A floor-running robot has a driven wheel on each side. Design the part that holds one wheel's gear motor to the deck and closes the wheel arch on its inner side.

Datum: y runs back from the inside of the wheel guard's front, z up from the floor.
- Gear motor: axis at y 104, z 100; pilot 55 across and 4 high; four M8 threads at ±28, ±28. Its shaft has a 31 mm collar and is already fitted. The deck is above, so the motor comes in from below.
- Deck edge: z 160 to 175, y 0 to 134.
- Wheel guard, 3 mm sheet with 3 mm inside bends: inside faces at y 0, z 203 and y 208, with a 45 degree slope from y 149 at the top.
- An anti-tip roller, 30 across, on an M8 shoulder screw at y 191, z 21.
- Load: 1,200 N upward at the tyre's centre, 46 mm outside the motor's face, and 100 N sideways at the floor.
- 400 a year, indoors.

One flat plate can do all three jobs: carry the motor, close the arch and hold the roller. It is laser-cut from 10 mm S235, which welds to the deck.

The tyre's load bends it where the deck's edge ends. 1,200 N x 46 mm and 100 N x 160 mm make 71 N m. Over 134 mm of plate that is 71,000 / (134 x 10² / 6) = 32 N/mm², so 10 mm is ample, and it leaves full threads for the roller's M8 screw.

The upper outline follows the guard's inside, with 3 mm corners to match its bends, so the guard locates itself for welding. At the back the plate runs down to a heel 10 mm above the floor. The roller there reaches down to 6 mm and touches first.

The pilot hole is 55.3 mm. A slot 34 mm wide opens it downward, so the 31 mm collar can rise into place; the rest of the hole still holds the pilot over more than three quarters of its rim. The four 9 mm screw holes are drilled.

The part in build123d (millimetres):

```python
"""Wheel motor plate. The arch's inner wall: it carries the gear motor and the wheel guard, and ends in a heel with a roller against tipping."""

from build123d import *

def pairs(*spots):
    """Each spot and its mirror image across the centre line."""
    return [(side * x, y) for x, y in spots for side in SIDES]


SIDES = (1, -1)
CLEAR = {3: 3.4, 4: 4.5, 5: 5.5, 6: 6.6, 8: 9, 10: 11}
AXLE_Y, AXLE_Z = 104, 100  # the axis of the gear motor's shaft and the wheel
ARCH_TOP = 203
ARCH_KNEE = 149
TYRE_GAP = 4
ARCH_Y, ARCH_BACK = (AXLE_Y - side * (AXLE_Z + TYRE_GAP) for side in SIDES)
ARCH_SLOPE = ARCH_BACK - ARCH_KNEE
GUARD_BEND = 3
HEEL_AT = (191, 21)
HEEL_D = 30
HEEL_Z = 10
GEARBOX_HOLES = pairs((28, -28), (28, 28))
PILOT_D = 55
PILOT_PLAY = 0.3
MOTOR_PLATE_T, MOTOR_PLATE_HALF, MOTOR_SLOT = 10, 46, 34  # the shaft leaves downward through the slot
HUNG = (Align.CENTER, Align.CENTER, Align.MAX)


def drill(plane, spots, d, depth):
    with Locations(plane), Locations(*spots):
        Cylinder(d / 2, depth, align=HUNG, mode=Mode.SUBTRACT)


def block(x, y, z, mode=Mode.ADD):
    """A box between two values of each coordinate."""
    with Locations((min(x), min(y), min(z))):
        Box(abs(x[1] - x[0]), abs(y[1] - y[0]), abs(z[1] - z[0]), align=Align.MIN, mode=mode)


def motor_seat(y):
    """Takes a gearbox by its pilot, in a plate from x = 0; the slot lets the shaft in from below."""
    drill(Plane.YZ.offset(MOTOR_PLATE_T), [(y, AXLE_Z)], PILOT_D + PILOT_PLAY, MOTOR_PLATE_T)
    block((0, MOTOR_PLATE_T), (y - MOTOR_SLOT / 2, y + MOTOR_SLOT / 2), (0, AXLE_Z), Mode.SUBTRACT)
    return [(y + u, AXLE_Z + v) for u, v in GEARBOX_HOLES]


low, side = AXLE_Z - MOTOR_PLATE_HALF, Plane.YZ.offset(MOTOR_PLATE_T)
with BuildPart() as plate:
    with BuildSketch(Plane.YZ) as outline:
        Polygon(
            (ARCH_Y, low), (AXLE_Y + MOTOR_PLATE_HALF, low), (HEEL_AT[0] - HEEL_D / 2, HEEL_Z), (ARCH_BACK, HEEL_Z),
            (ARCH_BACK, ARCH_TOP - ARCH_SLOPE), (ARCH_KNEE, ARCH_TOP), (ARCH_Y, ARCH_TOP), align=None,
        )
        fillet(outline.vertices(), GUARD_BEND)
    extrude(amount=MOTOR_PLATE_T)
    drill(side, motor_seat(AXLE_Y), CLEAR[8], MOTOR_PLATE_T)
    drill(side, [HEEL_AT], 8, MOTOR_PLATE_T)

result = plate.part
```
